The right wall of a wafer elevator's frame joins base and top plate, keeps the guide rods between them parallel within 0.05 mm and runs down as a foot; 200 a year, in room air. With y back from the unit's front and z up from the bench, the two plates butt on its inner face at y 3–102, z 62–78 and z 352.5–368.5, a back plate closes y 102 from z 62 up, and a 2 mm board carrier bears at y 23.6 from z 180 up; a cover passes 14.7 mm outside the inner face. An arm mount at y 80, z 13, with an 8 mm spindle end 8 mm long and two M4 screws 14.5 mm either side, brings in 11.6 N m; rods at y 87 and a grease nipple near y 62, travelling z 112–277, must be reached from outside.

Holding two rods parallel within 0.05 mm calls for located joints, so each cross plate gets two 4 mm dowels beside its two M5 screws. The wall is milled from 12.7 mm plate in 6061-T6, which is light and takes threads in its edges.

The thickness serves three features. M4 threads in the edges keep 4.3 mm of metal on each side. The M5 heads sink 5.5 mm and still bear on 7.2 mm. The spindle's end gets a seat 9 mm deep with 3.7 mm left behind it, so it can bear sideways when the arm is pushed.

Above z 175 the front edge is cut back to y 23.6 as the carrier's seat. The cutter's 3.5 mm corner ends at z 178.5, below the carrier. A window, 48 × 225 mm, opens the way to rods and nipple. It leaves 14.4 mm in front and 16 mm behind, enough for the blind edge threads.

The model, in build123d:

```python
"""Right side plate."""

from build123d import *

FRONT = (0, -1, 0)
REAR = (0, 1, 0)
SIDES = (-1, 1)
HIGH = (Align.CENTER, Align.CENTER, Align.MAX)
PITCH = {2: 0.4, 3: 0.5, 4: 0.7, 5: 0.8, 6: 1.0}
CLEAR = {2: 2.4, 3: 3.4, 4: 4.5, 5: 5.5}
COUNTERBORE = {3: 6.5, 4: 8, 5: 9.5}
LEAD_IN = 0.4
COVER_D = 110
COVER_H = 340
COVER_Z = 30
COVER_TOP = COVER_Z + COVER_H
SHEET = 1
SIDE_T = 12.7
FRAME_FRONT, FRAME_TOP = 3, COVER_TOP - SHEET - 0.5
BACK_T = 8
FRAME_REAR = COVER_D - BACK_T
PLATE_T, BASE_Z = 16, 62
BASE_TOP, TOP_Z = BASE_Z + PLATE_T, FRAME_TOP - PLATE_T
BASE_SCREW_Y, BASE_DOWEL_Y = (52, 95), (62, 84)
TOP_SCREW_Y, TOP_DOWEL_Y = (34, 95), (46, 74)
FRAME_SCREWS = [(y, z + PLATE_T / 2) for z, row in ((BASE_Z, BASE_SCREW_Y), (TOP_Z, TOP_SCREW_Y)) for y in row]
FRAME_DOWELS = [(y, z + PLATE_T / 2) for z, row in ((BASE_Z, BASE_DOWEL_Y), (TOP_Z, TOP_DOWEL_Y)) for y in row]
FRAME_SINK = 5.5
DOWEL_D = 4
DOWEL_HOLE_L = 10
BACK_SCREW_Z, BACK_TAP = (90, 215, 340), (4, 10)
WINDOW_Y, WINDOW_R = (38, 86), 8  # ways to the rods and to the nut's grease nipple
WINDOW_Z = {-1: (185, 280), 1: (100, 325)}
ARM_Y = 80
ARM_Z = 13
ROOT_SCREW_Y = 14.5
SPINDLE_D = 8
TAIL_SEAT = 9
STROKE, OVERRUN, LIMIT = 165, 2, 1
BUMPER_H = 10
CARRIAGE_Z = BASE_TOP + BUMPER_H + OVERRUN
NOSE_H = 15
CHEEK_Y = 58
FOOT_Z = CARRIAGE_Z + NOSE_H
FLAG_Z = FOOT_Z + 3
FLAG_H = 24
FORK_Y = CHEEK_Y - SHEET / 2
FORKS = [(FLAG_Z - LIMIT, -1), (FLAG_Z + FLAG_H, 1), (FLAG_Z + FLAG_H + STROKE + LIMIT, 1)]  # beam, way of the bracket
FORK_HOLES = 19
BRACKET_SCREW_AT = 11
BRACKET_SHIFT, BRACKET_SINK, BRACKET_SINK_W = 2, 6, 8  # each fork is set from outside, in slots of the left side plate
BRACKET_SCREWS = [(FORK_Y + end * FORK_HOLES / 2, z + way * BRACKET_SCREW_AT) for z, way in FORKS for end in SIDES]
BOARD_T = 1.6
COVER_STANDOFF_L = 15
CLINCH_L = 6
BOARD_FRONT = SHEET + COVER_STANDOFF_L
BOARD_REAR = BOARD_FRONT + BOARD_T
CARRIER_REAR = BOARD_REAR + CLINCH_L
CARRIER_STEP_Z = 180
CARRIER_SCREW_Z = {-1: (171, 338), 1: (188, 338)}
CARRIER_TAP = (4, 8)
CONNECTOR_BAY_Y, CONNECTOR_BAY_Z, CUT_BACK_R = 35, (80, 161), 3.5
CUT_BACK_Z = {-1: CONNECTOR_BAY_Z[0], 1: CARRIER_STEP_Z - 5}
FORK_MOUNTS = [(38, 166), (31, 220), (31, 268)]
MOUNT_TAP = (3, 7)


def seats(points, out):
    """Places on a face, with z along its outward direction."""
    return [Plane(origin=point, z_dir=out).location for point in points]


def drill(points, out, d, depth):
    with Locations(*seats(points, out)):
        Cylinder(d / 2, depth, align=HIGH, mode=Mode.SUBTRACT)


def tap(points, out, m, depth):
    """Blind threads, with the core hole three pitches deeper."""
    drill(points, out, m, depth)
    drill(points, out, m - PITCH[m], depth + 3 * PITCH[m])


def lead_in(points, out, d, size=LEAD_IN):
    """Chamfers the mouths of holes."""
    with Locations(*seats(points, out)):
        Cone(d / 2, d / 2 + size, size, align=HIGH, mode=Mode.SUBTRACT)


def fitting_bore(points, out, d, depth):
    """Reamed or bored seats, with their lead-in."""
    drill(points, out, d, depth)
    lead_in(points, out, d)


def patch(u, v, radius=0, mode=Mode.ADD):
    """A rectangle in a sketch, between two pairs of coordinates."""
    with Locations((sum(u) / 2, sum(v) / 2)):
        if radius:
            RectangleRounded(abs(u[1] - u[0]), abs(v[1] - v[0]), radius, mode=mode)
        else:
            Rectangle(abs(u[1] - u[0]), abs(v[1] - v[0]), mode=mode)


def setting_slots(width):
    with BuildSketch() as slots, Locations(*BRACKET_SCREWS):
        SlotCenterToCenter(2 * BRACKET_SHIFT, width, rotation=90)
    return slots.sketch


side = 1

outer, out, inward = side * SIDE_T, (side, 0, 0), (-side, 0, 0)
with BuildPart() as plate:
    with BuildSketch(Plane.YZ):
        patch((FRAME_FRONT, FRAME_REAR), (0, FRAME_TOP))
        patch((-10, CARRIER_REAR), (CUT_BACK_Z[side], FRAME_TOP + 10), CUT_BACK_R, Mode.SUBTRACT)  # seat of the board carrier
        patch(WINDOW_Y, WINDOW_Z[side], WINDOW_R, Mode.SUBTRACT)
        if side < 0:
            patch((-10, CONNECTOR_BAY_Y), CONNECTOR_BAY_Z, CUT_BACK_R, Mode.SUBTRACT)
    extrude(amount=outer)
    screws = [(outer, y, z) for y, z in FRAME_SCREWS]
    drill(screws, out, CLEAR[5], SIDE_T)
    drill(screws, out, COUNTERBORE[5], FRAME_SINK)
    fitting_bore([(0, y, z) for y, z in FRAME_DOWELS], inward, DOWEL_D, DOWEL_HOLE_L)
    drill([(outer, ARM_Y + way * ROOT_SCREW_Y, ARM_Z) for way in SIDES], out, 4, SIDE_T)  # M4 through
    fitting_bore([(outer, ARM_Y, ARM_Z)], out, SPINDLE_D, TAIL_SEAT)
    tap([(outer / 2, FRAME_REAR, z) for z in BACK_SCREW_Z], REAR, *BACK_TAP)
    tap([(outer / 2, CARRIER_REAR, z) for z in CARRIER_SCREW_Z[side]], FRONT, *CARRIER_TAP)
    if side < 0:
        for width, depth in ((CLEAR[3], SIDE_T), (BRACKET_SINK_W, BRACKET_SINK)):
            extrude(Plane.YZ.offset(outer) * setting_slots(width), depth, mode=Mode.SUBTRACT)
        tap([(0, y, z) for y, z in FORK_MOUNTS], inward, *MOUNT_TAP)

result = plate.part
```
